- Holds an equipment deck above a robot's base; each deck stands on three.
- From the base's top face to the deck's underside is 91 mm.
- The base is 8 mm steel and the deck 5 mm aluminium. Screw heads must be flush below the base and on top of the deck.
- A deck, its equipment and its share of the battery come to 12 kg. Allow for 2 g sideways on rough floors.
- Beside one post a caster swings within 65 mm of a point 82 mm from the post's axis.
- 9,000 a year. Dry, indoors.

Each post takes 12 × 19.6/3 = 78 N sideways. Even if it were held only at the base, that is 7 Nm, or 18 MPa in a 16 mm bar with a 5 mm thread in its end. Aluminium 6061 is ample and light, and the 16 mm diameter stays 9 mm clear of the caster.

The post is sawn from round bar, faced to 91 mm and tapped M5 at both ends on a lathe. The faces set the deck's height, so no adjustment is needed. Both ends are the same, and a fitter can't put it in upside down.

An M5 × 20 countersunk screw enters 12 mm through the base and 15 mm through the deck. The threads are 18 mm deep, so one screw length serves both ends. Small chamfers clear the edges.

The model, in CadQuery:

```python
"""Deck post."""

import cadquery as cq

CLEARANCE = 25
BASE_T = 8
BASE_Z = CLEARANCE + BASE_T
TRAY_T = 5
DECK_Z = 129
POST_D = 16
PITCH = {3: 0.5, 4: 0.7, 5: 0.8, 6: 1, 8: 1.25}


def turned(points):
    """A body of revolution about Z, from (radius, z) corners."""
    return cq.Workplane("XZ").polyline(points).close().revolve(360, (0, 0), (0, 1))


END_THREAD, END_DRILL = 18, 23
DECK_POST_L = DECK_Z - TRAY_T - BASE_Z
d = POST_D
length = DECK_POST_L
thread = 5

r, tap, core = d / 2 - 0.005, thread / 2, (thread - PITCH[thread]) / 2
end = [(0, END_DRILL), (core, END_DRILL), (core, END_THREAD), (tap, END_THREAD), (tap, 0), (r - 1, 0), (r, 1)]

result = turned([*end, *((x, length - z) for x, z in end[::-1])])
```
